This spring stores the work of each step in an unpowered ankle brace and gives it back at push-off. Measured up from the ankle hinge and forward from the axis of a 20 mm square tube, its rear face stands at 24 mm forward; an M5 screw clamps it to the tube at 175 mm up, in a nylon block with room to 185.4 mm, a 2 mm cable passes through it fore and aft at 30.5 mm in a bush of 4.55 mm outside diameter, and a sliding prop, between cheeks 15.8 mm apart, bears on its rear face anywhere from 57 to 162 mm. With the prop at the top the cable should feel about 15 N/mm over 12 mm; with it at the bottom the cable pulls rearward with 593 N at each of a million steps a year and 1,185 N on stairs, in sweat and rain, and we need 100 a year.

Two demands meet here: a soft rate over a long free length, and a high moment over a short one. A bar of 3.5 x 15 mm in spring steel gives 14.5 N/mm at 131.5 mm free (3EI/L³). With the prop down, 593 N x 26.5 mm over a section modulus of 30.6 mm³ is 514 MPa a step, and 1,026 on stairs. Aluminium 7075 of equal stiffness would be 5 mm thick and see 250 MPa, too much for a million steps.

The bar is sawn to 158 mm from hardened, tempered flat stock with 0.5 mm edge radii, and drilled with carbide. The 4.6 mm eye lies 3.5 mm from the tip, where the moment is nil. The 5.3 mm screw hole lies inside the clamp. Shot-peening helps fatigue life, and black zinc-flake paint keeps off rust without making hard steel brittle.

CAD program (FreeCAD, mm):

```python
"""Leaf spring. Its rear face lies at x = 0 and its tip at z = 0."""

import FreeCAD as App
import Part
from FreeCAD import Vector

LEAF_T = 3.5
LEAF_W = 15
LEAF_EDGE_R = 0.5
LEAF_TIP, LEAF_L, EYE_UP = 27, 158, 3.5
EYE_D = 4.6
MOUNT_SCREW_Z, MOUNT_HOLE = 175, 5.3  # the M5 screw's locknut takes 1 N m, so that the nylon block round the spring doesn't creep

leaf = Part.makeBox(LEAF_T, LEAF_W, LEAF_L, Vector(0, -LEAF_W / 2, 0))
long_edges = [e for e in leaf.Edges if abs(e.Length - LEAF_L) < 1e-6]
leaf = leaf.makeFillet(LEAF_EDGE_R, long_edges)

eye = Part.makeCylinder(EYE_D / 2, LEAF_T, Vector(0, 0, EYE_UP), Vector(1, 0, 0))
mount_hole = Part.makeCylinder(MOUNT_HOLE / 2, LEAF_T, Vector(0, 0, MOUNT_SCREW_Z - LEAF_TIP), Vector(1, 0, 0))

result = leaf.cut(eye).cut(mount_hole)
Part.show(result)
```
